- What it does: sits on the lower end of a toy gearbox's axle and walks round a fixed gear, which turns the whole toy.
- Datum: underside of the gearbox floor; distances downward.
- Axle: 2 mm steel, finely knurled at its end, which lies at 5.05. It can sink 0.15 from there. Nothing else stops it rising, and its total end play should be 0.6.
- Floor: the axle's bearing hole is 2.15 across.
- Fixed gear: 60 teeth, module 0.5, 20 degrees, shifted inward by 0.35 module, face from 2.2 to 4.4, 17.5 from the axle. Ratio 6 to 1.
- Openings: a 7.2 mm hole from 0 to 1.2, then a 7.8 mm pocket with its floor at 6.7.
- Load: 2.1 N at the teeth when the toy is held still; 244 rpm; dry, indoors.
- Pushed on from below after the gearbox is closed.
- Yearly need: 200,000.

Six to one against 60 teeth gives ten teeth, shifted outward by 0.35 module to suit the mate. The tip diameter is 6.25 mm, so the pinion passes the 7.2 mm hole.

This gear is also the axle's upper stop. It is 5.5 mm long, and its top lies 0.45 mm under the gearbox floor. With the 0.15 mm that the axle can sink, that makes the 0.6 mm of end play. The length has to repeat, so the bore is blind: its 0.9 mm floor bottoms on the axle's end.

In acetal the teeth are safe. With 2.1 N at the tip of one tooth, 1.2 mm high, 0.73 thick at the root and loaded over 2.2 mm, the stress is 13 MPa. Acetal also slides well on the floor above.

Three flats of the bore are 0.05 mm tight on the axle, and the knurl bites into them. A cone at the mouth guides the blind push from below.

The model, in build123d:

```python
"""Blue pinion. Its lower end is z = 0, which lies 5.95 below the gearbox floor, and z counts upward."""

import functools
import math
from build123d import *

RIB = 1.0
DRAFT = 1
GRIP = 0.05  # interference of the steel axle on three flats of its bore
CRUSH, SLIP = 0.08, 0.1  # a push fit is tight on three flats, and clear elsewhere
END_PLAY = 0.15
LEAD_IN = 0.3
PEG_D = 2.5
EYE_T = 1.6
RING_Z = 40
MODULE, PRESSURE_ANGLE, SHIFT, BACKLASH = 0.5, 20, 0.35, 0.08
PINION_TOOTH, WHEEL_TOOTH = (0.9, 1.5), (1.25, 1.25)
PINION_TEETH = 10
PINION_FLOOR = 0.9  # the pinion bottoms on the end of its axle
SHAFT_D = 2
AXLE_LENGTH = 30
AXLE_PLAY = 0.6  # end play that is left to the axle with the pinion pushed home
CENTRE = (0, 0)
BOX_Z = RING_Z + EYE_T / 2
SUMP_DEPTH = 11.2
TURRET_H = 10.1
THRUST_H = 0.5  # boss that carries the wheel on the axle's upper end
BOX_FLOOR_Z = BOX_Z - SUMP_DEPTH
WHEEL_W = 4
WHEEL_Z = BOX_Z + TURRET_H + THRUST_H + END_PLAY
AXLE_Z = WHEEL_Z + WHEEL_W - RIB - AXLE_LENGTH
BLUE_Z = AXLE_Z - PINION_FLOOR


def hexagon(across_flats, at=CENTRE):
    with BuildSketch() as outline:
        with Locations(at):
            RegularPolygon(across_flats / 2, 6, major_radius=False)
    return outline.sketch


def prism(outline, start, end, taper=DRAFT, plane=Plane.XY):
    """An outline drawn out from one level to another, narrowing by the draft."""
    way = plane.z_dir * math.copysign(1, end - start)
    base = plane.offset(start) * outline
    with BuildPart() as solid:
        extrude(base, amount=abs(end - start), dir=way)
        if taper:
            sides = [f for f in solid.faces() if abs(f.normal_at().dot(way)) < 0.01]
            draft(sides, Plane(plane.offset(start).origin, z_dir=way), taper)
    return solid.part


def lead_in(at, d, mouth, inward, plane=Plane.XY, size=LEAD_IN):
    """The cone that opens a hole's mouth."""
    depth = size + SLIP
    with BuildPart() as cone:
        with Locations(Plane((plane * Pos(*at, mouth)).position, z_dir=plane.z_dir * math.copysign(1, inward - mouth))):
            Cone(d / 2 + size, d / 2 + size - depth, depth, align=(Align.CENTER, Align.CENTER, Align.MIN))
    return cone.part


def peg_pin(at, mouth, end, plane=Plane.XY, d=PEG_D, crush=CRUSH):
    """A six-sided hole for a round peg or shaft. Every other flat is tight, so that its boss gives in bending."""
    with BuildSketch() as outline:
        add(hexagon(d + SLIP, at))
        with Locations(at):
            RegularPolygon((d - crush) / 2, 3, major_radius=False, rotation=30, mode=Mode.INTERSECT)
    return prism(outline.sketch, mouth, end, 0, plane) + lead_in(at, d, mouth, end, plane)


def peg_hole(at, mouth, end, plane=Plane.XY, d=PEG_D, crush=CRUSH):
    add(peg_pin(at, mouth, end, plane, d, crush), mode=Mode.SUBTRACT)


@functools.cache
def teeth(count, shift):
    """An involute outline with one tooth on +x."""
    pitch_r, pressure = MODULE * count / 2, math.radians(PRESSURE_ANGLE)
    base_r = pitch_r * math.cos(pressure)
    addendum, dedendum = PINION_TOOTH if shift > 0 else WHEEL_TOOTH
    tip_r, root_r = pitch_r + MODULE * (addendum + shift), pitch_r - MODULE * (dedendum - shift)
    half = (MODULE * (math.pi / 2 + 2 * shift * math.tan(pressure)) - BACKLASH / 2) / (2 * pitch_r)
    start_r = max(base_r, root_r)

    def flank(r, side):
        roll = math.acos(min(base_r / r, 1))
        angle = side * (half + math.tan(pressure) - pressure - math.tan(roll) + roll)
        return r * math.cos(angle), r * math.sin(angle)

    with BuildSketch() as tooth:
        with BuildLine():
            for side in (-1, 1):
                ThreePointArc(*[flank(r, side) for r in (start_r, (start_r + tip_r) / 2, tip_r)])
            RadiusArc(flank(tip_r, -1), flank(tip_r, 1), -tip_r)
            Polyline(flank(start_r, -1), flank(root_r / 2, -1), flank(root_r / 2, 1), flank(start_r, 1))
        make_face()
    with BuildSketch() as outline:
        Circle(root_r)
        with PolarLocations(0, count):
            add(tooth.sketch)
    return outline.sketch


length = BOX_FLOOR_Z - AXLE_PLAY + END_PLAY - BLUE_Z
with BuildPart() as gear:
    extrude(teeth(PINION_TEETH, SHIFT), amount=length, dir=(0, 0, 1))
    peg_hole(CENTRE, length, PINION_FLOOR, d=SHAFT_D, crush=GRIP)

result = gear.part
```
